Each end of a link in a small lifting fork turns on one of these, and there are eight in a robot: 24,000 a year.

The bush sits in a 3 mm acrylic plate with a reamed 4 H7 hole, and must stay there by itself during assembly. A 3 mm acetal link, also with a 4 H7 hole, swings on it through 114 degrees beside that plate, dry, and must not rub on it. Either an M3 screw with a locknut or a 3 mm rod passes through the middle. The screw is tightened hard, and the link must still turn freely.

Slack matters. Four of these running fits in a row tip the fork, and together they may add up to 0.12 mm of shift at most. Working load is about 2 N; a knock on the fork can reach 150 N at the link.

The tightened screw needs a solid path past the link, so the journal is longer than the link is thick: 3.3 against 3. The screw clamps the bush and leaves the link 0.3 of end play.

The journal is 3.96 in diameter. In a 4 mm hole that allows 0.02 of shift each way, or 0.08 over four fits, and about 0.10 with the holes at the top of H7. A 6 mm flange, 1 thick, keeps the link off the plate. The spigot is 4.02, pressed 0.02 tight, and 2.6 long, so it ends below the plate's far face.

With a 3.1 bore the journal wall is only 0.43, which calls for steel. A knock of 150 N acting 2.65 from the plate bends the bush by 400 N mm, just under 100 MPa. Free-cutting bar is turned in one chucking, so that all diameters run true, then tumbled and blackened.

The acrylic may creep round the spigot; that is to be tested.

The model, in FreeCAD:

```python
"""Pivot bush. z = 0 lies on the plate: the spigot points to -z, the journal to +z."""

import FreeCAD as App
import Part
from FreeCAD import Vector

T = 3                       # of every plate
PIVOT_HOLE, END_PLAY = 4, 0.3  # reamed H7, in links and plates
JOURNAL_D, JOURNAL_L = PIVOT_HOLE - 0.04, T + END_PLAY
SPIGOT_D, SPIGOT_L = PIVOT_HOLE + 0.02, T - 0.4
BUSH_BORE, BUSH_LEAD, BUSH_LEAD_L = 3.1, 0.1, 0.3
FLANGE_D, FLANGE_T = 6, 1   # keeps the link off its plate, so that it can't wedge there
BUSH_END = FLANGE_T + JOURNAL_L


def outline(corners):
    """A face in the XZ plane through corners (x, z)."""
    points = [Vector(x, 0, z) for x, z in corners]
    return Part.Face(Part.makePolygon(points + points[:1]))


bore, journal, spigot, flange = (d / 2 for d in (BUSH_BORE, JOURNAL_D, SPIGOT_D, FLANGE_D))
profile = outline([(bore, -SPIGOT_L), (spigot - BUSH_LEAD, -SPIGOT_L), (spigot, BUSH_LEAD_L - SPIGOT_L), (spigot, 0), (flange, 0), (flange, FLANGE_T),
                   (journal, FLANGE_T), (journal, BUSH_END - BUSH_LEAD_L), (journal - BUSH_LEAD, BUSH_END), (bore, BUSH_END)])
bush = profile.revolve(Vector(0, 0, 0), Vector(0, 0, 1), 360)

result = bush
Part.show(result)
```
